Cover wanted for the power board of a farm drone: 66.6 V and 190 A on open terminals, in a machine that is hosed down. Quantity 3,000 a year.

Datum is the deck under the board's centre; x along the aircraft, y across, z up. The board is 68 x 150 mm (x by y), its top at z = 9.6, with studs up to 25. Cross members leave 77 mm in x, and a socket overhead leaves z below 72.

A 3 mm foam gasket, glued to the deck, 76.6 x 169.6 mm outside, should be squeezed to 2 mm. Leads leave at both y ends through foam seals 6 mm thick and 73 mm wide, reaching from z = 2 to 52, to be squeezed by 1 mm at sides and top. The seals stand on the gasket and are glued to it. The leads cross at z = 17, 31 and 42. M3 threads in the deck: x ±33.5, y ±89.

High current beside plastic calls for a flame-retardant grade, so the hood is PC-ABS V0, injection moulded with 2 mm walls. It insulates the terminals as well as keeping water off.

It is 75 mm wide, which leaves 1 mm to each cross member, and 168 mm long without its ears. The roof is at 53 mm, above the highest row of leads.

Four ears take the M3 screws. They stand on the deck while the rim ends 2 mm above it, so the ears set the gasket's squeeze and tightening harder cannot crush it.

Each end has a large window for the leads, 65 mm wide at the rim and open at the bottom. No rim squeezes the gasket there, so the glue under the seal and under the gasket has to keep the water out. The foam seal sits between the frame round that window and a rib inside, 6 mm apart, and needs no clip. The seat is 71 mm wide with its top at 51 mm, which squeezes the seal as asked.

CAD program (build123d, mm):

```python
"""Power hood."""

import math
from build123d import *

CLEAR = {3: 3.4, 4: 4.5, 5: 5.5, 6: 6.6, 8: 9}  # ISO 273 medium
DRAFT = 1.5
BOARD_T = 1.6
STANDOFF_H = 8
BUS_BAR_X = 19.5
STUD_X = (-6, 6)
HOOD_HALF = 37.5
HOOD_WALL = 2
HOOD_DRAFT = 0.6
HOOD_RIM = 2
HOOD_EAR = (33.5, 5)
HOOD_EAR_H = 7
SEAL_T = 6
HOOD_LAND = HOOD_EAR[1] + 3.7  # flats on one end's ears, for the gate
POWER_WAYS = {**{f"outlet {k}": (bar + x, 17, 6.5) for k, (bar, x) in enumerate((bar, x) for bar in (-BUS_BAR_X, BUS_BAR_X) for x in STUD_X)},
              **{f"inlet {k}": (x - BUS_BAR_X, 31, 9) for k, x in enumerate(STUD_X)}, "pump": (4, 42, 5), "supply": (14, 42, 5)}
POWER_HOOD = (84, 53, POWER_WAYS)


def outline(corners, plane=Plane.XY):
    """A face through corners (u, v) or (u, v, radius)."""
    spots, edges, ends = [Vector(c[0], c[1]) for c in corners], [], []
    for k, (corner, p) in enumerate(zip(corners, spots)):
        a, b = (spots[k - 1] - p).normalized(), (spots[(k + 1) % len(spots)] - p).normalized()
        r, half = corner[2] if len(corner) > 2 else 0, math.radians(a.get_angle(b)) / 2
        ends.append((p + a * r / math.tan(half), p + (a + b).normalized() * (r / math.sin(half) - r), p + b * r / math.tan(half)) if r else (p, None, p))
    for k, (start, middle, end) in enumerate(ends):
        if (start - ends[k - 1][2]).length > 1e-6:
            edges.append(Edge.make_line(ends[k - 1][2], start))
        if middle is not None:
            edges.append(Edge.make_three_point_arc(start, middle, end))
    return plane.location * Face(Wire(edges))


def rect(u0, u1, v0, v1, r=0):
    return [(u0, v0, r), (u1, v0, r), (u1, v1, r), (u0, v1, r)]


def inset(corners, by, r=0):
    """The outline moved inward, with corners of radius r."""
    spots = [Vector(c[0], c[1]) for c in corners]
    turn = math.copysign(1, sum(spots[k - 1].cross(p).Z for k, p in enumerate(spots)))
    normals = [Vector(0, 0, turn).cross(p - spots[k - 1]).normalized() for k, p in enumerate(spots)]
    moved = [p + (a + b) * (by / (1 + a.dot(b))) for p, a, b in zip(spots, normals, normals[1:] + normals[:1])]
    return [(p.X, p.Y, r) for p in moved]


def prism(corners, start, end, plane=Plane.XY, mode=Mode.ADD):
    extrude(outline(corners, plane.offset(start)), end - start, dir=plane.z_dir, mode=mode)


def frustum(low, start, high, end, plane=Plane.XY, mode=Mode.ADD):
    add(Solid.make_loft([outline(low, plane.offset(start)).outer_wire(), outline(high, plane.offset(end)).outer_wire()], ruled=True), mode=mode)


def turned(profile, at=Location(), mode=Mode.ADD):
    """Revolves (radius, height) corners about the z axis of at."""
    revolve(at * outline(profile, Plane.XZ), Axis.Z.located(at), mode=mode)


def rods(spots, d, start, end, plane=Plane.XY, mode=Mode.ADD):
    add([Solid.make_cylinder(d / 2, end - start, Plane(plane.from_local_coords((u, v, start)), plane.x_dir, plane.z_dir)) for u, v in spots], mode=mode)


def holes(spots, d, start, end, plane=Plane.XY):
    rods(spots, d, start, end, plane, Mode.SUBTRACT)


def lean_over(height, angle=DRAFT):
    return abs(height) * math.tan(math.radians(angle))


SIDE = Plane.XZ  # (x, z), with its normal toward -y
BOARD_TOP = STANDOFF_H + BOARD_T


def hood_ears(half):
    return [(a * HOOD_EAR[0], b * (half + HOOD_EAR[1])) for a in (-1, 1) for b in (-1, 1)]


def hood_form(half, high):
    plan = rect(-HOOD_HALF, HOOD_HALF, -half, half, 2.5)
    with BuildPart() as part:
        frustum(plan, HOOD_RIM, inset(plan, HOOD_DRAFT, 2.5), high)
        fillet(part.edges().group_by(Axis.Z)[-1], 2)
        for u, v in hood_ears(half):
            web = rect(u - 3, u + 3, math.copysign(half - HOOD_WALL, v), v)
            frustum(web, HOOD_RIM, inset(web, 0.1), HOOD_EAR_H)
            turned([(0, 0), (4, 0), (4, HOOD_RIM), (3.9, HOOD_EAR_H), (0, HOOD_EAR_H)], Pos(u, v, 0))
        land = half + HOOD_LAND
        prism([(land - 0.03, 0), (land, HOOD_RIM), (land - 0.07, HOOD_EAR_H), (land + 1, HOOD_EAR_H), (land + 1, 0)], -HOOD_HALF, HOOD_HALF, Plane.YZ, Mode.SUBTRACT)
    return part.part


def hood_window(high):
    x, top = HOOD_HALF - HOOD_WALL - 3, high - HOOD_WALL - 3
    right = [(x, HOOD_RIM), (x - lean_over(top, 3), top)]
    return [*right, *[(-u, z) for u, z in reversed(right)]]


def make_hood(half, high, _):
    """Its ears stand on the deck, which sets the gasket's squeeze; each seal lies between an end frame and a rib."""
    x, y, under_roof = HOOD_HALF - HOOD_WALL, half - HOOD_WALL, high - HOOD_WALL
    rib = y - SEAL_T
    with BuildPart() as part:
        add(hood_form(half, high))
        frustum(rect(-x, x, -y, y), HOOD_RIM, inset(rect(-x, x, -y, y), HOOD_DRAFT), under_roof, mode=Mode.SUBTRACT)
        for way in (-1, 1):
            prism([(way * (rib - back), z) for back, z in ((0, high - 1), (0.4, BOARD_TOP + 5), (1.6, BOARD_TOP + 5), (2, high - 1))], -x, x, Plane.YZ)
        prism(hood_window(high), -half, half, SIDE, Mode.SUBTRACT)
        holes(hood_ears(half), CLEAR[3], 0, HOOD_EAR_H)
    return part.part


result = make_hood(*POWER_HOOD)
```
